This is the top of a hoist's control handle: a cover that carries the stop button and a tool socket. The lifting load bypasses it.

Datum: the top face of the handle's steel core, a 58 mm flange; x points to the operator.
- Core: three M3 threads on a 41 mm circle, and a 30 mm neck rising through the cover. This joint needs a 50 × 2 mm O-ring.
- Above: a housing 94 mm across turns freely, 7 mm over the datum.
- Below: a band starts at z = −44 mm. Its socket is 5 mm deep with 3 mm foam in it, and reaches 52 mm back, 74.5 mm forward and 54.5 mm to each side. Its corners have a radius of 35.5 mm in front and 50 mm at the back.
- Stop button: M16 thread, 28 mm head, 34 mm deep behind its shoulder, which rests on a rubber washer squeezed to 0.8 mm. It faces forward at z = −21 mm.
- Tool socket: M12, on the +y side at x = 14 mm, z = −21 mm.

Expect knocks and splashes. 200 a year.

Recesses on three sides, an inside lip and 200 pieces a year speak against a mould with slides. I print the shell in PA12 and paint it. Walls are 3 mm, but 2.5 mm round the side pockets and 1.45 mm over the O-ring's groove.

The top is sunk 3 mm over 84 mm. The M3 heads lie in it, clear of the turning housing, which passes 1 mm above the rim. Underneath, a groove 1.55 mm deep squeezes the O-ring by 22%.

The stop button's seat is 68 mm forward, so its body ends nearly 6 mm short of the core. The seat is a 28 mm pad, 2 mm proud of the sloping front at its middle; only its lower edge lies in a 31 mm recess. Behind it is 9 mm of material for the nut to pull on. A boss inside keeps 3 mm round the recess.

The tool socket sits in a pocket of 48 × 26 mm, with a flat floor to seal on. The other side has the same pocket, undrilled.

At the foot, a 2.5 mm lip reaches 3 mm into the band and presses the foam from 3 to 2 mm.

The model, in FreeCAD:

```python
"""Upper shell. z = 0 is its top rim, 6 mm above the brief's datum."""

import math
import FreeCAD as App
import Part
from FreeCAD import Vector

CLEAR = {3: 3.4, 4: 4.5, 5: 5.5, 6: 6.6, 8: 9, 10: 11, 16: 17}


def polar(r, a):
    return r * math.cos(math.radians(a)), r * math.sin(math.radians(a))


def bolt_circle(d, n, first=0):
    return [polar(d / 2, first + 360 * k / n) for k in range(n)]


def drill(mouth, out, d, depth, sink=None):
    """A tool for a through hole: its mouth and the way out of it. sink: (diameter, depth) of a counterbore."""
    start, way = mouth + out, out * -1
    tool = Part.makeCylinder(d / 2, depth + 1, start, way)
    if sink:
        tool = tool.fuse(Part.makeCylinder(sink[0] / 2, sink[1] + 1, start, way))
    return tool


def outline(corners, z):
    """A face at height z through the square corners (x, y, radius)."""
    arcs = []
    for k, (x, y, r) in enumerate(corners):
        p = Vector(x, y, z)
        before = Vector(*corners[k - 1][:2], z)
        after = Vector(*corners[(k + 1) % len(corners)][:2], z)
        a = p + (before - p).normalize() * r
        b = p + (after - p).normalize() * r
        centre = a + b - p
        arcs.append((a, centre + (p - centre) * math.sqrt(0.5), b))
    edges = []
    for k, (a, middle, b) in enumerate(arcs):
        edges.append(Part.LineSegment(arcs[k - 1][2], a).toShape())
        edges.append(Part.Arc(a, middle, b).toShape())
    return Part.Face(Part.Wire(edges))


UPPER_SHELL = [(-50, 53, 76, 56, 36), (-27, 51, 66, 54, 41), (-6, 48, 58, 50, 45), (0, 46, 54, 48, 44)]
SHELL_WALL = 3
SHELL_LIP = (51.5, 74, 54, 35)
CORE_SEAL_GROOVE = (49.4, -6, 1.55, 55)  # O-ring 50x2
STOP_X, STOP_Z, STOP_SEAT_D, RECESS_X, RECESS_Y, RECESS = 68, -27, 31, 14, 45, (48, 26)
SHELL_SCREWS = bolt_circle(41, 3)


def groove(d, z, width, outside=80):
    """A ring between two diameters."""
    ring = Part.makeCylinder(outside / 2, width, Vector(0, 0, z))
    return ring.cut(Part.makeCylinder(d / 2, width, Vector(0, 0, z)))


def head_section(z, back, front, half, nose, inset=0):
    back, front, half, nose = (v - inset for v in (back, front, half, nose))
    tail = min(back, half) - 2
    return outline([(front, -half, nose), (front, half, nose), (-back, half, tail), (-back, -half, tail)], z)


def head_body(rows, inset=0, z0=-200, z1=200):
    body = Part.makeLoft([head_section(*row, inset).OuterWire for row in rows], True, False, False, 8)
    if inset:
        body = body.common(Part.makeBox(200, 200, z1 - z0, Vector(-100, -100, z0)))
    return body


def shell_lip(z):
    """The rim by which a shell sits in the band."""
    outer = head_section(z - 3, *SHELL_LIP).extrude(Vector(0, 0, 6))
    inner = head_section(z - 3, *SHELL_LIP, 2.5).extrude(Vector(0, 0, 6))
    return outer.cut(inner)


def recess(side, y, width, height, radius):
    """A rounded block that runs 30 mm outwards from y on one side."""
    low = Vector(RECESS_X - width / 2, y if side > 0 else -y - 30, STOP_Z - height / 2)
    box = Part.makeBox(width, 30, height, low)
    return box.makeFillet(radius, [e for e in box.Edges if e.BoundBox.YLength > 1])


foot = UPPER_SHELL[0][0]
room = head_body(UPPER_SHELL, SHELL_WALL, foot + 2, -6)
for side in (-1, 1):
    room = room.cut(recess(side, RECESS_Y - SHELL_WALL, RECESS[0] + 5, RECESS[1] + 5, 13))
room = room.cut(Part.makeCylinder(STOP_SEAT_D / 2 + SHELL_WALL, 30, Vector(STOP_X - 9, 0, STOP_Z), Vector(1, 0, 0)))

part = head_body(UPPER_SHELL)
part = part.fuse(Part.makeCylinder(14, 8, Vector(STOP_X - 8, 0, STOP_Z), Vector(1, 0, 0)))
part = part.cut(room)
part = part.cut(head_section(foot, *SHELL_LIP, 2).extrude(Vector(0, 0, 2.5)))
part = part.fuse(shell_lip(foot))
for side in (-1, 1):
    part = part.cut(recess(side, RECESS_Y, *RECESS, 11))
part = part.cut(groove(*CORE_SEAL_GROOVE))

part = part.cut(drill(Vector(0, 0, 0), Vector(0, 0, 1), 30.6, 7, sink=(84, 3)))
for x, y in SHELL_SCREWS:
    part = part.cut(drill(Vector(x, y, -3), Vector(0, 0, 1), CLEAR[3], 4))
part = part.cut(drill(Vector(STOP_X + 8, 0, STOP_Z), Vector(1, 0, 0), 16.3, 18, sink=(STOP_SEAT_D, 8)))
part = part.cut(drill(Vector(RECESS_X, RECESS_Y, STOP_Z), Vector(0, 1, 0), 12.3, 4))

result = part.removeSplitter()
Part.show(result)
```
